This pipe brings exhaust into an oil mist filter and is also the neck that the filter stands on. Heights are from the pipe's lower end.

Requirements:
- The lower end stands in a flange socket 116 mm wide and 3 mm deep, with a ledge reaching in to 108 mm.
- The filter's floor, of steel with a 114.7 mm hole, joins on gas-tight from 218 to 223 mm.
- A second steel plate with the same hole joins on from 280 to 285 mm. The pipe must end level with its top, so that oil on that plate can run back down. Clean oil stands round the pipe between the plates and must stay out.
- An oil return boss with a 17.6 mm spigot enters one side at 88 mm.
- Flow is 540 m³/h at up to 50 kPa gauge and 80 °C; keep it under 20 m/s.
- Sideways shaking puts 210 N m on the neck.
- 300 a year.

The holes in both plates suit stock 114.3 mm steel pipe with 0.4 mm of play, so I saw it to length and drill it once. S235 welds to all its neighbours.

With a 3 mm wall the bore is 108.3 mm and the gas moves at 0.15 / 0.00921 = 16 m/s. The section modulus is 28,400 mm³, so 210 N m gives 7.4 MPa. Even trebled at the edge of the side hole this is 22 MPa, far below yield.

The length is 285 mm, which brings the top level with the upper plate. One unbroken pipe passes through the floor and stands 62 mm above it, so the same piece is neck, standpipe and support for both plates, and walls off the stored oil.

The side hole is 18 mm, through one wall only, centred 88 mm up. It leaves the boss's spigot 0.4 mm of play for welding.

The model, in CadQuery:

```python
"""Inlet pipe."""

import cadquery as cq

PIPE_D, PIPE_WALL = 114.3, 3
INLET_L = 285  # runs on through the floor as a standpipe
FLANGE_T = 10
SOCKET_DEPTH = 3
BOSS_HOLE = 18
RETURN_Z = 95
PIPE_BORE = PIPE_D - 2 * PIPE_WALL

pipe = cq.Workplane("XY").circle(PIPE_D / 2).circle(PIPE_BORE / 2).extrude(INLET_L)

boss_hole = (
    cq.Workplane("YZ")
    .center(0, RETURN_Z - FLANGE_T + SOCKET_DEPTH)
    .circle(BOSS_HOLE / 2)
    .extrude(PIPE_D)
)

result = pipe.cut(boss_hole)
```
